Datum: the shoulder axis, at the arm's middle plane. Right (+) and left (−) are as seen from in front of the robot.

- Encloses and supports the worm gear that raises a robot's camera arm.
- Base plate: flat, 27 mm below the axis; the motor hangs under it, in line with the worm.
- Worm: upright, 25 mm behind the axis, 17.5 mm in diameter. Bearings: 15 × 28 × 7 mm at the base, and 8 × 22 × 7 mm from 13.5 to 20.5 mm above the axis.
- Wheel: about 38 mm in diameter, in grease, on a shaft with 15 mm journals.
- Shaft bearings: 24 mm outside, 5 mm wide, at 17 to 22 mm each side. A separate cover holds the right one, from +17 outward; its spigot, 39.96 mm in diameter and 2 mm long, centres it in the wheel cavity.
- Encoder reader: 38 mm ring, 5 mm thick, at −17 to −12, with two M3 threads on a 31 mm circle for screws through the closed side; its lead leaves through the base.
- Arm links swing 25 mm to each side.
- Load: 23 N m at the wheel, 1.3 kN along the worm.
- Outdoors; 20 a year.

Two crossed axes must stay 25 mm apart under 1.3 kN, so both worm bearings and one shaft bearing sit in a single block of 6061.

The outline is a 46 mm barrel around the wheel, joined to a square-footed block around the worm. It spans −24 to +17 mm: the closed side clears its arm link by 1 mm, and the open side takes the cover on three M3 threads.

All worm bores step down from the base: 28, 22.5, 22 and 14 mm. They are cut in line from one side, and before the 40 mm wheel cavity breaks into them, so the cutter never runs into a gap. The top stays closed by 2 mm of metal, which keeps rain out and grease in.

Four M4 threads in the foot hold the housing down. A dowel hole and a dowel slot place the worm over the motor; the slot points at the hole, so small spacing errors do not bind.

The model, in build123d:

```python
"""Shoulder housing, with its origin at the datum.

Seen from in front of the robot, z runs along the shoulder axis to the right, y up from the base, x back to the worm; UP and DOWN are thus right and left.
"""

import math
from functools import cache
from typing import NamedTuple
from build123d import *

SLIP = 0.04  # added to the dowel's diameter for the width of its slot
PIN_TRAVEL = (-0.5, 0.5)  # of two dowels, the second stands in a slot that points at the first
PITCHES = {3: 0.5, 4: 0.7, 5: 0.8, 6: 1, 8: 1.25}
CLEAR = {3: 3.4, 4: 4.5, 5: 5.5, 6: 6.6, 8: 9}
UP, DOWN = (0, 0, 1), (0, 0, -1)


def polar(r, degrees):
    return r * math.cos(math.radians(degrees)), r * math.sin(math.radians(degrees))


def circle_of(d, count, first=0):
    return [polar(d / 2, first + 360 * k / count) for k in range(count)]


class Drilled(NamedTuple):
    """A hole from its mouth: d is the thread's size if tapped; sink is a countersink, seat a counterbore (d, depth)."""
    at: tuple
    along: tuple
    d: float
    depth: float
    tapped: bool = False
    blind: bool = False
    sink: float = 0
    seat: tuple = ()


def plain(at, along, screw, depth, **more):
    return Drilled(at, along, CLEAR[screw], depth, **more)


def tapped(at, along, screw, depth, blind=True):
    return Drilled(at, along, screw, depth, True, blind)


def sunk(at, along, screw, depth, below=0.0):
    return plain(at, along, screw, depth, sink=2.24 * screw + 2 * below)


def reamed(at, along, pin, depth):
    """A blind hole for a dowel, 1 mm deeper than it reaches."""
    return Drilled(at, along, pin, depth + 1, blind=True)


HUB_BEARING, SHAFT_BEARING, SLIM_BEARING = (45, 68, 12), (25, 37, 7), (20, 32, 7)  # 6909, 6805, 6804
IDLER_BEARING, TIP_BEARING, THRUST_BEARING = (20, 42, 12), (12, 28, 8), (12, 32, 15.9)  # 6004, 6001, 3201
ARM_BEARING, FOOT_BEARING, TOP_BEARING = (15, 24, 5), (15, 28, 7), (8, 22, 7)  # 6802; 71902 and 708, angular contact at 25 degrees
HUB_SEAT, SHAFT_SEAT, SLIM_SEAT, IDLER_SEAT, TIP_SEAT_D, THRUST_SEAT, ARM_SEAT, FOOT_SEAT_D, TOP_SEAT = (  # outer rings are pressed into N7 seats
    b[1] - (0.02 if b[1] > 25 else 0.01) for b in (HUB_BEARING, SHAFT_BEARING, SLIM_BEARING, IDLER_BEARING, TIP_BEARING, THRUST_BEARING, ARM_BEARING, FOOT_BEARING, TOP_BEARING))
AXIS_H = 27
ARM_MODULE = 1.25
ARM_WORM_D = 15
ARM_TEETH = 28
ARM_CENTRES = (ARM_WORM_D + ARM_MODULE * ARM_TEETH) / 2
BARREL_R = 23
BARREL_HALF = 24
HOUSING_BACK = 48
HOUSING_TOE = -10
CAVITY_D = 40
CAVITY_HALF = 17
SHAFT_HOLE = 21
HOUSING_FEET = [(v, u) for v in (5, 43.5) for u in (-17, 12)]
HOUSING_PIN, HOUSING_PINS, HOUSING_PIN_IN = (3, 12), [(20, -20), (-4, 4)], 4  # dowels put the worm's bearings in line with the motor
COVER_SCREWS = [(40, 13), (41, -11), (13.5, 18.5)]
WORM_TOP = 13.5
WORM_ROOM = 22.5
WORM_BORES = [(FOOT_SEAT_D, FOOT_BEARING[2] - AXIS_H), (WORM_ROOM, WORM_TOP), (TOP_SEAT, WORM_TOP + TOP_BEARING[2]), (14, WORM_TOP + TOP_BEARING[2] + 0.5)]
ARM_READER_SCREWS = circle_of(31, 2, 135)
ARM_LEAD = (-3, -14.5, 5)
READER_WALL_HOLES = [sunk((*p, -BARREL_HALF), UP, 3, BARREL_HALF - CAVITY_HALF) for p in ARM_READER_SCREWS]
HOUSING_PIN_HOLES = [reamed((v, -AXIS_H, u), (0, 1, 0), HOUSING_PIN[0], HOUSING_PIN_IN) for v, u in HOUSING_PINS]
HOUSING_LEAD_HOLE = Drilled((ARM_LEAD[0], -AXIS_H, ARM_LEAD[1]), (0, 1, 0), ARM_LEAD[2] - 1, 9)
HOUSING_HOLES = ([tapped((*p, CAVITY_HALF), DOWN, 3, 6) for p in COVER_SCREWS]
                 + [tapped((v, -AXIS_H, u), (0, 1, 0), 4, 8 if v > BARREL_R or u < 0 else 10, blind=v > BARREL_R or u < 0) for v, u in HOUSING_FEET])


def revolved(points):
    """A half section (radius, z) as a sketch to revolve about z."""
    with BuildSketch(Plane.XZ, mode=Mode.PRIVATE) as half:
        with BuildLine():
            Polyline(*points, close=True)
        make_face()
    return half.sketch


@cache
def hole_shape(d, depth, is_tapped, blind, sink, seat):
    """What one hole takes away, down from the origin; a blind thread has its tap drill and the drill's point below it."""
    r = d / 2
    mouth = [(sink / 2, 0), (r, r - sink / 2)] if sink else [(seat[0] / 2, 0), (seat[0] / 2, -seat[1]), (r, -seat[1])] if seat else [(r, 0)]
    floor = [(0, -depth)]
    if blind:
        core, deep = ((d - PITCHES[d]) / 2, depth + 3 * PITCHES[d]) if is_tapped else (r, depth)
        floor = [(core, -depth), (core, -deep)][:2 * is_tapped] + [(0, -deep - 0.6 * core)]
    with BuildPart(mode=Mode.PRIVATE) as hole:
        revolve(revolved([(0, 0), *mouth, (r, -depth), *floor]), Axis.Z)
    return hole.part


def drill(holes):
    """Takes these holes out of the part being built."""
    add([Plane(h.at, z_dir=-Vector(h.along)) * hole_shape(*h[2:]) for h in holes], mode=Mode.SUBTRACT)


def bore(d, z0, z1, at=(0, 0)):
    with Locations((*at, (z0 + z1) / 2)):
        Cylinder(d / 2, abs(z1 - z0), mode=Mode.SUBTRACT)


def slot(at, d, ends, angle=0):
    with BuildSketch(mode=Mode.PRIVATE) as outline:
        with Locations(Pos(*at) * Rot(0, 0, angle) * Pos(sum(ends) / 2, 0)):
            SlotCenterToCenter(ends[1] - ends[0], d)
    return outline.sketch


def housing_outline():
    toe = (HOUSING_TOE, -math.sqrt(BARREL_R ** 2 - HOUSING_TOE ** 2))
    with BuildSketch(mode=Mode.PRIVATE) as outline:
        with BuildLine():
            Polyline(toe, (HOUSING_TOE, -AXIS_H), (HOUSING_BACK, -AXIS_H), (HOUSING_BACK, BARREL_R - 7), (HOUSING_BACK - 7, BARREL_R), (0, BARREL_R))
            ThreePointArc((0, BARREL_R), (-BARREL_R, 0), toe)
        make_face()
        fillet(outline.vertices().sort_by_distance(toe)[0], 5.5)
    return outline.sketch


def housing_pin_slot():
    (v0, u0), (v1, u1) = HOUSING_PINS
    return Plane.XZ.offset(AXIS_H) * slot((v1, u1), HOUSING_PIN[0] + SLIP, PIN_TRAVEL, math.degrees(math.atan2(u1 - u0, v1 - v0)))


with BuildPart() as housing:
    extrude(Plane.XY.offset(-BARREL_HALF) * housing_outline(), BARREL_HALF + CAVITY_HALF)
    bore(CAVITY_D, -CAVITY_HALF, CAVITY_HALF)
    bore(ARM_SEAT, -CAVITY_HALF - ARM_BEARING[2], 0)
    bore(SHAFT_HOLE, -BARREL_HALF, 0)
    for d, top in WORM_BORES:
        with Locations(Location((ARM_CENTRES, (top - AXIS_H) / 2, 0), (90, 0, 0))):
            Cylinder(d / 2, top + AXIS_H, mode=Mode.SUBTRACT)
    extrude(housing_pin_slot(), -HOUSING_PIN_HOLES[1].depth, mode=Mode.SUBTRACT)
    drill(HOUSING_HOLES + READER_WALL_HOLES + [HOUSING_PIN_HOLES[0], HOUSING_LEAD_HOLE])

result = housing.part
```
